This gear and its shaft turn the steering horn of a small servo, ±90°, in grease. Stall torque is 1.47 N·m, with 74 N sideways at z 16.4. Sizes are in mm from the gear's underside, on its axis:

- z 0–2.5: a 10 mm outside bearing turns with it, round a fixed 6 mm post.
- z 2.6–5: the position sensor's acetal blade, 2 thick and 3 wide, must turn without play.
- z 1.5–6.8: driving pinion, 10 teeth, module 0.6, 25°, shift 0.3, 11 mm away. Ratio 2.6.
- z 6.8–9: a wheel of 7.56 radius on the pinion's axis.
- z 6.5: seat of a stop pin at radius 5.3, shank 2.52 x 2.8, head 3.8 x 2.6. At mid-travel it stands opposite the pinion, and the blade's width lies square to its radius.
- z 9.4–12.4: bearing, bore 6. Above it, a 6 x 1 O-ring.
- z 14.65: outside of the cover.
- Above: horn with a 25-tooth, 5.9 mm spline and M3 x 6 screw.

50,000 a year.

One piece of C360 brass bar carries gear, journal and spline, so no joint has to pass the 1.47 N·m. It is turned and tapped, then milled, broached and hobbed.

The ratio gives 26 teeth, 5 mm wide. The 13 mm hub below holds the lower bearing in a light press fit, and lies inside the tooth roots so that the hob runs out. Above the teeth the shaft is 6.5 mm thick; the neighbouring wheel passes it by 0.19 mm. That step also seats the upper bearing on a 5.99 mm journal.

A 5.1 mm neck lets the spline broach run out. Round the M3 thread it sees about 64 MPa in torsion at stall, which brass carries easily.

The sensor's slot is 1.95 mm wide for the 2 mm blade, so the acetal is gripped. The stop pin's hole is 2.5 mm, a press fit. The brass flanks will wear under repeated stalls.

The model, in CadQuery:

```python
"""Output gear, with its underside on z = 0. OUTPUT_Z, JOURNAL_TOP, SPLINE_Z, TIP_Z and UPPER_BEARING_Z are heights above the servo's foot, 25.1 lower."""

import math
import cadquery as cq

LEAD = 0.3
BREAK = 0.1


class Teeth:
    def __init__(self, count, module, shift, backlash=0, angle=20, topping=0):
        self.count = count
        self.module = module
        self.shift = shift
        self.backlash = backlash
        self.angle = angle
        self.topping = topping  # turned off tips that would be too pointed

    @property
    def pitch_r(self):
        return self.module * self.count / 2

    @property
    def tip_r(self):
        return self.pitch_r + self.module * (1 + self.shift) - self.topping

    @property
    def root_r(self):
        return self.pitch_r - self.module * (1.25 - self.shift)

    def half_angle(self, r):
        """Half the angle that a tooth covers at radius r."""
        pressure = math.radians(self.angle)
        thickness = self.module * (math.pi / 2 + 2 * self.shift * math.tan(pressure)) - self.backlash
        roll = math.acos(min(self.pitch_r * math.cos(pressure) / r, 1))
        return math.degrees(thickness / (2 * self.pitch_r) + math.tan(pressure) - pressure - math.tan(roll) + roll)


OUTPUT_WHEEL = Teeth(26, 0.6, 0.05, 0, 25)
OUTPUT_Z, HUB_D, HUB_H, OUTPUT_H, SHOULDER_D, JOURNAL_TOP = 25.1, 13, 1.5, 5, 6.5, 39
WHEEL_TOP = HUB_H + OUTPUT_H  # from the hub's underside
SPLINE_TEETH, SPLINE_D, SPLINE_ROOT_D, SPLINE_ANGLE = 25, 5.9, 5.25, 90  # the 25T servo horn spline
SPLINE_FLANK = 0.5  # a groove's side, run out past the tips
SPLINE_Z, TIP_Z, SPLINE_CHAMFER, NECK_D, HORN_MOUTH = 39.7, 43.3, 0.3, 5.1, 3.4
HORN_SCREW_D, HORN_PITCH, HORN_THREAD, HORN_DRILL_DEPTH = 3, 0.5, 6, 7.5  # for the M3 x 6 horn screw
UPPER_BEARING, UPPER_BEARING_Z = (6, 10, 3), 34.5  # MR106ZZ: bore, outside, width
LOWER_BEARING, RELIEF_D, RELIEF_H = (6, 10, 2.5), 8.5, 0.2  # MR106, open, in the hub under the wheel
BEARING_PLAY = 0.01  # on the journal, on the spigot and in the cover: they go together by hand
JOURNAL_D = UPPER_BEARING[0] - BEARING_PLAY
SEAT_D = LOWER_BEARING[1] - 0.006  # M7, a light press
SLOT_W, SLOT_L, SLOT_DEPTH = 1.95, 4.4, 2.5  # grips the flats of the potentiometer's acetal shaft, without play
STOP_PIN_D = 2.5
STOP_PIN_R = 5.3
STOP_HOLE_DEPTH = 3.4


def polar(r, angle):
    return r * math.cos(math.radians(angle)), r * math.sin(math.radians(angle))


def level(z):
    return cq.Workplane("XY", origin=(0, 0, z))


def turned(*corners):
    """A turned piece, from the (radius, z) corners of its half section."""
    return cq.Workplane("XZ").polyline(corners).close().revolve(360, (0, 0), (0, 1))


def tooth_gaps(teeth, z, height):
    """The gaps that the hob cuts, with a tooth on +x."""
    half_pitch = 180 / teeth.count
    start_r = max(teeth.root_r, teeth.pitch_r * math.cos(math.radians(teeth.angle)))
    radii = (start_r, (2 * start_r + teeth.tip_r) / 3, teeth.tip_r + teeth.module / 10)
    flank = [polar(r, half_pitch - teeth.half_angle(r)) for r in radii]
    other_flank = [(x, -y) for x, y in flank]
    foot = polar(teeth.root_r, half_pitch - teeth.half_angle(start_r))
    mouth = (teeth.tip_r + teeth.module, flank[-1][1])

    outline = level(z).moveTo(*foot)
    if start_r > teeth.root_r:
        outline = outline.lineTo(*flank[0])
    outline = (
        outline.threePointArc(flank[1], flank[2])
        .lineTo(*mouth)
        .lineTo(mouth[0], -mouth[1])
        .lineTo(*other_flank[2])
        .threePointArc(other_flank[1], other_flank[0])
    )
    if start_r > teeth.root_r:
        outline = outline.lineTo(foot[0], -foot[1])
    gap = outline.threePointArc((teeth.root_r, 0), foot).close().extrude(height).val()
    return (
        cq.Workplane("XY")
        .polarArray(0, half_pitch, 360, teeth.count)
        .eachpoint(lambda loc: gap.moved(loc), True)
    )


def spline_grooves(z, height):
    groove = (
        level(z)
        .polyline([(0, 0), polar(SPLINE_FLANK, -SPLINE_ANGLE / 2), polar(SPLINE_FLANK, SPLINE_ANGLE / 2)])
        .close()
        .extrude(height)
        .val()
    )
    return (
        cq.Workplane("XY")
        .polarArray(SPLINE_ROOT_D / 2, 180, 360, SPLINE_TEETH)
        .eachpoint(lambda loc: groove.moved(loc), True)
    )


def hub_profile():
    """The output gear's turned outside, from its underside to the wheel's rim: (radius, z)."""
    hub_r, tip_r = HUB_D / 2, OUTPUT_WHEEL.tip_r
    return [(hub_r - BREAK, 0), (hub_r, BREAK), (hub_r, HUB_H), (tip_r - BREAK, HUB_H), (tip_r, HUB_H + BREAK)]


def output_profile():
    """The output gear's turned outside, from the wheel's rim to the tip: (radius, z)."""
    tip_r, journal_r, neck_r = OUTPUT_WHEEL.tip_r, JOURNAL_D / 2, NECK_D / 2
    shoulder, journal, spline, tip = (z - OUTPUT_Z for z in (UPPER_BEARING_Z, JOURNAL_TOP, SPLINE_Z, TIP_Z))
    return [(tip_r, WHEEL_TOP - BREAK), (tip_r - BREAK, WHEEL_TOP), (SHOULDER_D / 2, WHEEL_TOP), (SHOULDER_D / 2, shoulder),
            (journal_r, shoulder), (journal_r, journal - LEAD), (journal_r - BREAK, journal), (neck_r, journal), (neck_r, spline), (SPLINE_D / 2, spline),
            (SPLINE_D / 2, tip - SPLINE_CHAMFER), (SPLINE_D / 2 - SPLINE_CHAMFER, tip)]


tip, recess = TIP_Z - OUTPUT_Z, LOWER_BEARING[2] + RELIEF_H
core_r = (HORN_SCREW_D - HORN_PITCH) / 2
screw_r, seat_r = HORN_SCREW_D / 2, SEAT_D / 2

horn_hole = turned(
    (0, tip),
    (HORN_MOUTH / 2, tip),
    (screw_r, tip - (HORN_MOUTH - HORN_SCREW_D) / 2),
    (screw_r, tip - HORN_THREAD),
    (core_r, tip - HORN_THREAD),
    (core_r, tip - HORN_DRILL_DEPTH),
    (0, tip - HORN_DRILL_DEPTH - core_r * math.tan(math.radians(20))),
)
bearing_seat = turned(
    (0, 0),
    (seat_r + LEAD, 0),
    (seat_r, LEAD),
    (seat_r, LOWER_BEARING[2]),
    (RELIEF_D / 2, LOWER_BEARING[2]),
    (RELIEF_D / 2, recess),
    (0, recess),
)

gear = (
    turned((0, 0), *hub_profile(), *output_profile(), (0, tip))
    .cut(tooth_gaps(OUTPUT_WHEEL, HUB_H, OUTPUT_H))
    .cut(spline_grooves(tip, SPLINE_Z - TIP_Z))
    .cut(horn_hole)
    .cut(bearing_seat)
    .cut(level(recess).slot2D(SLOT_L, SLOT_W).extrude(SLOT_DEPTH))
)

# lead-in around the slot's mouth
slot_mouth = cq.selectors.BoxSelector(
    (-SLOT_L / 2 - LEAD, -SLOT_W / 2 - LEAD, recess - BREAK),
    (SLOT_L / 2 + LEAD, SLOT_W / 2 + LEAD, recess + BREAK),
    boundingbox=True,
)
gear = gear.edges(slot_mouth).chamfer(LEAD)

gear = gear.cut(level(WHEEL_TOP).center(0, STOP_PIN_R).circle(STOP_PIN_D / 2).extrude(-STOP_HOLE_DEPTH))

result = gear
```
